On a hand-worked sheet metal shear, this part carries the fixed lower blade and the bracket of the cutting arm along the outer flank of an 80 mm high tubular bed, with end plates and a stop lug meeting it 45 mm below the table surface. Measured from its near upper corner at the bed, the 1250 × 35 × 15 mm blade starts at 0 with its edge at table height and 45 mm out, and must shift in and out to set a 0.06 mm gap; its seven M10 holes start at 40 mm, 180 mm apart and 18 mm down, with key holes for set screws 25 mm before and after each, 13 and 25 mm down. The bracket starts at 1280 mm, with M12 threads at 1316, 1358 and 1400 mm and 10 mm dowels at 1293 and 1433 mm, all 21 mm out; cutting presses the blade down with 2.3 kN, the arm pushes the bracket lengthwise with 7.8 kN, and 200 are needed a year.

The blade needs deep threads and a straight support, which a thin tube wall cannot give, so the seat is a solid S235 bar, 43 × 45 × 1485 mm. It is sawn, welded to the bed and only then milled, so that welding distortion is cut away.

A step 35 mm deep leaves a 10 mm ledge that takes the cutting force. Its back wall lies 16.5 mm behind the edge line, which gives the 15 mm blade 1.5 mm of setting room. The 28.5 mm left behind the step holds seven M10 threads 19 mm deep for pull screws and fourteen 13 mm deep for push screws, so the blade can be moved either way and locked.

The step ends in a 10 mm cutter radius, 18 mm before the bracket, which therefore stands on the full width. Three 13.5 mm holes pass its screws from below. Two 10 mm dowels fix its place: 7.8 kN over 2 × 78.5 mm² is 50 MPa in shear.

The model, in CadQuery:

```python
"""Blade seat. Origin: its near top corner on the table's side."""

import cadquery as cq

PITCH = {5: 0.8, 6: 1, 8: 1.25, 10: 1.5, 12: 1.75, 16: 2, 20: 2.5}  # ISO 261 coarse
CLEARANCE = {6: 6.6, 8: 9, 10: 11, 12: 13.5, 16: 17.5}  # ISO 273 medium
CUT_X = 825  # the lower blade's edge
BED_W = 120
BED_X = 660
SEAT_X = BED_X + BED_W
SEAT_W, SEAT_H, SEAT_Y, SEAT_L = 43, 45, -25, 1485
BLADE_T = 15
BLADE_TAP_L = 19
LOWER_L = 1250
LOWER_H = 35
LOWER_HOLES = [40 + 180 * k for k in range(7)]  # the pull screws, tightened to 12 N m only, so that the blade stays straight; a key reaches the last one under the open arm
LOWER_HOLE_Z = 18
SET_ROOM = 1.5  # behind the lower blade, which its push and pull screws move either way to set the gap
PUSH_L, PUSH_PAIR = 12, ((-25, 5), (25, -7))  # a push screw in the seat on each side of a pull screw, one high and one low
PUSH_HOLES = [(y + aside, up - LOWER_HOLE_Z) for y in LOWER_HOLES for aside, up in PUSH_PAIR]
STEP_BACK, STEP_R = CUT_X - BLADE_T - SET_ROOM - SEAT_X, 10  # the seat's step, and the corner in which both blades' steps end
STEP_L = LOWER_L + STEP_R + 2
PIVOT_Y = 1395
BRACKET_BOLT_X, BRACKET_BOLTS, BRACKET_DOWELS, DOWEL_D = 801, (-104, -62, -20), (-127, 13), 10


def tap_drill(m):
    return round(m - PITCH[m], 1)


def tapped(m, depth):
    """A blind thread along -X, drilled three pitches deeper, to the point of a 118 degree drill."""
    d = tap_drill(m)
    drilled = depth + 3 * PITCH[m]
    return (
        cq.Workplane("XY")
        .polyline([
            (0, 0),
            (0, m / 2),
            (-depth, m / 2),
            (-depth, d / 2),
            (-drilled, d / 2),
            (-drilled - 0.3 * d, 0),
        ])
        .close()
        .revolve(360, (0, 0), (1, 0))
    )


def bracket_points(ys):
    return [(BRACKET_BOLT_X - SEAT_X, PIVOT_Y + y - SEAT_Y) for y in ys]


step = (
    cq.Workplane("XY", origin=(STEP_BACK, 0, -LOWER_H))
    .box(BLADE_T, STEP_L, LOWER_H, centered=False)
    .edges("|Z and <X and >Y")
    .fillet(STEP_R)
)

part = cq.Workplane("XY").rect(SEAT_W, SEAT_L, centered=False).extrude(-SEAT_H).cut(step)

pull_hole = tapped(10, BLADE_TAP_L)
for y in LOWER_HOLES:
    part = part.cut(pull_hole.translate((STEP_BACK, y, -LOWER_HOLE_Z)))

push_hole = tapped(10, PUSH_L + 1)
for y, z in PUSH_HOLES:
    part = part.cut(push_hole.translate((STEP_BACK, y, z)))

part = part.pushPoints(bracket_points(BRACKET_BOLTS)).hole(CLEARANCE[12])
part = part.pushPoints(bracket_points(BRACKET_DOWELS)).hole(DOWEL_D)

result = part
```
